A hand winch that lifts the bed of a workshop press hangs on this plate, between two uprights 130 mm apart. Taking the midline between them and the level where the rising bed must be stopped as datum, the winch housing has M5 threads 32 mm to each side at 12 and 60 mm up, a 14 mm bush stands out of it 31 mm behind at 79 mm up, and a cover's lid lies at 96 mm up; the rope drum, 87 mm in diameter and reaching from 18 mm in front to 13 mm behind, turns about an axis 43 mm up and 37.5 mm outside the plate's inner face, so it pokes through, and its rope falls along that face. The rope pulls 750 N, the bed meets the plate between 28 and 62 mm each side of the midline, and we make 1,500 presses a year for damp rooms.

The drum and its rope need the middle of this plate, so it becomes an arch: S235, 4.76 mm thick, 130 mm wide to weld between the uprights and 96 mm high to meet the cover's lid.

The notch is 35 mm wide, 2 mm more than the drum on each side. It is 79 mm high; at the plate's outer face the drum rises to about 72 mm, so it turns freely. The notch is open at the bottom because the rope drops straight through there. The two feet beside it are the bed's upper stop.

The rope pulls almost in the plate's plane, so the four screws mainly share its load in shear: 750 N / 4 is 188 N each. Their holes are 5.5 mm. A 16 mm hole leaves 1 mm round the bush that stands out of the housing.

Laser cutting makes outline and holes together. The plate is tumbled, then powder coated with the frame.

The part in build123d (millimetres):

```python
"""Winch plate."""

import math
from build123d import *

PX = (1, 0, 0)
PY = (0, 1, 0)
SIDES = (-1, 1)
CLEARANCE = {4: 4.5, 5: 5.5, 6: 6.6, 8: 9, 10: 11}  # ISO 273 holes for metric screws
THIN = 4.76
LEG_GAP = 130
LEG_IN = LEG_GAP / 2
WINCH_Z0 = 1285
WINCH_H = 96
WINCH_SCREWS = [(s * 32, z) for s in SIDES for z in (1297, 1345)]
BUSH_WALL = 1
DRUM_Z = 1328
DRUM_Y0, DRUM_Y1, DRUM_NOTCH_Z, DRUM_NOTCH_R = -18, 13, 1364, 4
DRUM_MID, DRUM_NOTCH_W = (DRUM_Y0 + DRUM_Y1) / 2, DRUM_Y1 - DRUM_Y0 + 4
WORM_SHAFT_D = 12
MODULE = 2
WHEEL_TEETH = 24
WORM_D = 24
LEAD_ANGLE = math.asin(MODULE / WORM_D)
WORM_LEAD = math.pi * MODULE / math.cos(LEAD_ANGLE)
WHEEL_D = WHEEL_TEETH * WORM_LEAD / math.pi
WORM_Y, WORM_Z = 31, DRUM_Z + (WORM_D + WHEEL_D) / 2


def side_view(z):
    """A sketch plane that reads in the press's y and z, for a piece whose origin lies at height z."""
    return Plane((0, 0, -z), PY, PX)


def outline(corners, mode=Mode.ADD):
    """A polygon in the open sketch, whichever way round its corners are listed."""
    area = sum(a[0] * b[1] - b[0] * a[1] for a, b in zip(corners, [*corners[1:], corners[0]]))
    Polygon(*(corners if area > 0 else corners[::-1]), align=None, mode=mode)


def patch(u0, u1, v0, v1, mode=Mode.ADD):
    """A rectangle in the open sketch, by its edges."""
    outline([(u0, v0), (u1, v0), (u1, v1), (u0, v1)], mode)


def holes(d, places):
    """Round holes in the open sketch."""
    with Locations(*places):
        Circle(d / 2, mode=Mode.SUBTRACT)


with BuildPart() as plate:
    with BuildSketch(side_view(WINCH_Z0)):
        patch(-LEG_IN, LEG_IN, WINCH_Z0, WINCH_Z0 + WINCH_H)
        with Locations((DRUM_MID, WINCH_Z0)):
            RectangleRounded(DRUM_NOTCH_W, 2 * (DRUM_NOTCH_Z - WINCH_Z0), DRUM_NOTCH_R, mode=Mode.SUBTRACT)
        holes(CLEARANCE[5], WINCH_SCREWS)
        holes(WORM_SHAFT_D + 4 * BUSH_WALL, [(WORM_Y, WORM_Z)])
    extrude(amount=-THIN)

result = plate.part
```
